If a robot's control fails while it turns, a projection under its turntable must strike a bending steel lever in the base. Design that projection.

- It sits in the turntable's iron boss, 280 mm from the turning axis. The boss has a 60 mm bore, 75 mm deep from the underside, with 48 mm of solid iron above it.
- It must reach 70 mm below the underside to meet the lever. It may be struck from either side.
- Crash load: about 280 kN sideways at its lower end, as the lever yields. This is a rare event, after which the piece is inspected. It may yield locally but must not fold.
- A round gear case, 485 mm across and centred on the turning axis, lies beside it and must stay clear.
- It must not drop out in years of vibration, and must be replaceable from below.
- One per robot, 60 a year.

The blow can come from both sides, so a plain round pin is the natural shape: it needs no orientation. At 60 mm across it fills the bore and stays 7.5 mm clear of the gear case.

The worst section is at the mouth of the boss, where 280 kN x 70 mm gives 19.6 kN m. With a 17.5 mm hole through it, the pin's plastic modulus is about 35,000 mm³. Tempered 42CrMo4, with a yield of 650 MPa at this size, therefore folds only at 22.7 kN m. The surface may yield in a crash, which the brief allows. Mild steel would fold.

The pin is 145 mm long: 75 in the boss and 70 below. It is turned 0.06 mm under the bore, so it can be drawn without a press. The bore's depth takes the blow, and a long M16 bolt up the middle only retains the pin. Its head lies in a counterbore, 26 mm wide and 17 deep, out of the lever's way. Edges have 1 mm chamfers.

The model, in CadQuery:

```python
"""Stop dog, upright about its own axis. Levels count from the floor under the robot: the underside of the boss is at z = 305."""

import cadquery as cq

PLAY = 0.06  # pilots and pins that are pushed in, off the shaft
CLEAR = 17.5  # M16
SINK = 26  # M16

DOG_D = 60
DOG_LOW = 235
DOG_TOP = 380
BOLT_LEVEL = DOG_LOW + 17  # the face under the heads

dog = (
    cq.Workplane("XY", origin=(0, 0, DOG_LOW))
    .circle((DOG_D - PLAY) / 2)
    .extrude(DOG_TOP - DOG_LOW)
    .faces("<Z")
    .workplane()
    .cboreHole(CLEAR, SINK, BOLT_LEVEL - DOG_LOW)
)

# every outside corner, so not the one at the bottom of the counterbore
result = (
    dog.edges("%CIRCLE")
    .filter(lambda e: abs(e.Center().z - BOLT_LEVEL) > 0.1 or e.radius() < SINK / 2 - 0.1)
    .chamfer(1)
)
```
